The underside of a centrifuge's lid closes the chamber and carries hinge and lock.

Datum: rotor axis and deck surface, lid shut; y to the rear.
- It lies 5 mm above the deck, on a gasket lip of radius 141 to 145 that stands 6.6 mm high; behind y = 40 it is cut down to 3.8 mm, to let air out.
- Tube carriers swing up to 18.1 mm high, within radius 89.
- Hinge rod, 8 mm, at y = 150, height 17. The lid springs stand on the deck at x = ±70 and push up a second 8 mm rod at y = 125.2, height 16, with about 70 N each, at x = -13 and 127.
- Two hooks 3 mm thick enter from the front at x = ±133, up to height 16. Each bears, at height 8.2, on a 2 mm striker of 20 × 16 mm that is welded on behind its slot. The lid's edge must bear a 50 N pull.
- Hinge lugs at x = ±147.7 to ±150.7 must stop it at 60°, also against that pull.
- Two cheeks of 25 × 16 × 2 mm are welded into each rear corner and to each other: one doubles the rear flange's ear, the other sits round the hinge rod.
- A sight glass with a 21 mm neck sits at the centre, its shoulder at height 29.
- A plastic shell is screwed on at (±115, ±114).
- Splashed with blood, wiped with ethanol.

3,000 a year.

Hinge, springs and hooks all pull on this part, and blood splashes it, so it is one sheet of 304 stainless, 1.2 mm thick, pressed from a laser-cut blank.

A flat sheet 5 mm above the deck would hit the carriers. The middle is therefore dished upwards by 16 mm inside radius 89, which puts the ceiling at 21 mm and leaves 3 mm. A smaller step of 7 mm more at the centre meets the sight glass. The dish also stiffens the sheet, and its sloping wall wipes clean.

All four edges turn up. The side flanges carry both rods in 8.2 mm holes. The front and rear flanges run out to 156 mm from the centre line, so the rear ears meet the hinge lugs and stop the lid. A 50 N pull at the open lid's edge, 303 mm from the hinge, puts about 760 N on each ear, 10 mm from the hinge. On a 3 mm lug the sheet's bare edge would bear 210 MPa, about the yield strength of 304. The welded cheek's 2 mm lie nearer the hinge, which raises the force to about 850 N, but the thicker edge bears only 89 MPa, and the second cheek takes the force to the hinge rod. Slots 5 mm wide let the hooks in at the front and clear the springs at the rear.

Near the sides the bend begins above the gasket's lip, so the lip is pressed less there.

The part in FreeCAD (millimetres):

```python
"""Lid liner, drawn shut. z = 0 is the bench, and the deck's surface is at z = 206."""

import math

import FreeCAD as App
import Part
from FreeCAD import Vector

HALF = 160
SHOULDER = 236
CROWN = 6
WALL = 3
M4_CLEAR = 4.5
HINGE_Y = 150
HINGE_Z = 223
ROD_D = 8
PIVOT_HOLE = 8.2
LINER_T, LINER_R, LINER_Z, LINER_HALF, LINER_EAR, LINER_FLANGE_TOP = 1.2, 2.4, 211, 146, 156, 231.5
LINER_FRONT, LINER_REAR, LINER_BEND = -162.5, 160.5, LINER_R + LINER_T
DISH = [(108, 0), (89, 16), (26, 16), (16, 23)]  # radius and depth
GLASS_D = 22
LID_SCREWS = [(x, y) for x in (-115, 115) for y in (-114, 114)]
HOOK_X = 133
LATCH_SLOT = (5, 12)
WIRE_D = 2.6
COIL_R = 6.3
SPRING_X = 70
LEG_DIP = 30
LEG_LEVER = 22
BAR = Vector(0, HINGE_Y, HINGE_Z) + App.Rotation(Vector(1, 0, 0), LEG_DIP).multVec(
    Vector(0, -LEG_LEVER, COIL_R + (WIRE_D + ROD_D) / 2))
ROD_HOLES = [(HINGE_Y, HINGE_Z), (BAR.y, BAR.z)]
LINER_SLOTS = [(side * x, y, size) for side in (-1, 1)  # for the hooks and the lid springs
               for x, y, size in ((HOOK_X, LINER_FRONT, (LATCH_SLOT[0], 2 * LINER_BEND, LATCH_SLOT[1])), (SPRING_X, HINGE_Y - 3, (5, 23, LINER_BEND)))]


def folded(points, t, r):
    """The section of a sheet whose middle runs through the points, with an inner bend radius r."""
    runs = [(b - a).normalize() for a, b in zip(points, points[1:])]
    normal = runs[0].cross(runs[1]).normalize()
    radius = r + t / 2

    # points along the middle of the sheet, each with its direction
    path = [(points[0], runs[0])]
    for corner, u, v in zip(points[1:], runs, runs[1:]):
        half_turn = u.getAngle(v) / 2
        reach = radius * math.tan(half_turn)
        inward = (v - u).normalize()
        middle = corner + inward * (radius / math.cos(half_turn) - radius)
        path += [(corner - u * reach, u), (middle, (u + v).normalize()), (corner + v * reach, v)]
    path.append((points[-1], runs[-1]))

    # out along one face of the sheet and back along the other
    out = [p - normal.cross(d) * (t / 2) for p, d in path]
    back = [p + normal.cross(d) * (t / 2) for p, d in reversed(path)]
    edges = []
    for side, other in ((out, back), (back, out)):
        for i in range(0, len(side) - 2, 3):
            edges.append(Part.makeLine(side[i], side[i + 1]))
            edges.append(Part.Arc(side[i + 1], side[i + 2], side[i + 3]).toShape())
        edges.append(Part.makeLine(side[-2], side[-1]))
        edges.append(Part.makeLine(side[-1], other[0]))
    return Part.Face(Part.Wire(edges))


def under_crown(inset):
    """All that lies under the lid's arched top, lowered by the inset."""
    r = (HALF**2 + CROWN**2) / (2 * CROWN)
    x, y = HALF + 10, -300
    z = SHOULDER + CROWN - r + math.sqrt((r - inset)**2 - x**2)
    left, right = Vector(-x, y, z), Vector(x, y, z)
    arch = Part.Arc(left, Vector(0, y, SHOULDER + CROWN - inset), right).toShape()
    sides = Part.makePolygon([right, Vector(x, y, 0), Vector(-x, y, 0), left])
    return Part.Face(Part.Wire([arch] + sides.Edges)).extrude(Vector(0, 600, 0))


def liner_form():
    """The liner as pressed, before it is pierced."""
    t, mid, bend = LINER_T, LINER_Z + LINER_T / 2, LINER_BEND
    front, rear, side = LINER_FRONT + t / 2, LINER_REAR - t / 2, LINER_HALF - t / 2

    x = LINER_HALF - bend
    lengthwise = folded([Vector(-x, front, LINER_FLANGE_TOP), Vector(-x, front, mid),
                         Vector(-x, rear, mid), Vector(-x, rear, LINER_FLANGE_TOP)], t, LINER_R)
    y = LINER_FRONT + bend
    crosswise = folded([Vector(-side, y, LINER_FLANGE_TOP), Vector(-side, y, mid),
                        Vector(side, y, mid), Vector(side, y, LINER_FLANGE_TOP)], t, LINER_R)
    parts = [lengthwise.extrude(Vector(2 * x, 0, 0)),
             crosswise.extrude(Vector(0, LINER_REAR - LINER_FRONT - 2 * bend, 0))]
    for y, top in ((LINER_FRONT, SHOULDER + CROWN), (LINER_REAR - t, LINER_FLANGE_TOP)):  # the rear flange's ears stop the lid on the lugs
        parts.append(Part.makeBox(2 * LINER_EAR, t, top - LINER_Z - bend, Vector(-LINER_EAR, y, LINER_Z + bend)))
    liner = parts[0].multiFuse(parts[1:]).removeSplitter()
    liner = liner.common(under_crown(WALL + 0.4))

    liner = liner.cut(Part.makeCylinder(DISH[0][0] + 6, t, Vector(0, 0, LINER_Z)))
    profile = [(DISH[0][0] + 8, 0), *DISH, (0, DISH[-1][1])]
    dish = folded([Vector(r, 0, mid + depth) for r, depth in profile], t, LINER_R)
    dish = dish.revolve(Vector(0, 0, 0), Vector(0, 0, 1), 360)
    return liner.fuse(dish).removeSplitter()


holes = []
for places, d in (([(0, 0)], GLASS_D), (LID_SCREWS, M4_CLEAR)):
    for x, y in places:
        holes.append(Part.makeCylinder(d / 2, 30, Vector(x, y, LINER_Z)))
for y, z in ROD_HOLES:
    holes.append(Part.makeCylinder(PIVOT_HOLE / 2, 2 * HALF, Vector(-HALF, y, z), Vector(1, 0, 0)))
for x, y, size in LINER_SLOTS:
    holes.append(Part.makeBox(*size, Vector(x - size[0] / 2, y - size[1] / 2, LINER_Z)))

liner = liner_form()
for hole in holes:
    liner = liner.cut(hole)

result = liner.removeSplitter()
Part.show(result)
```
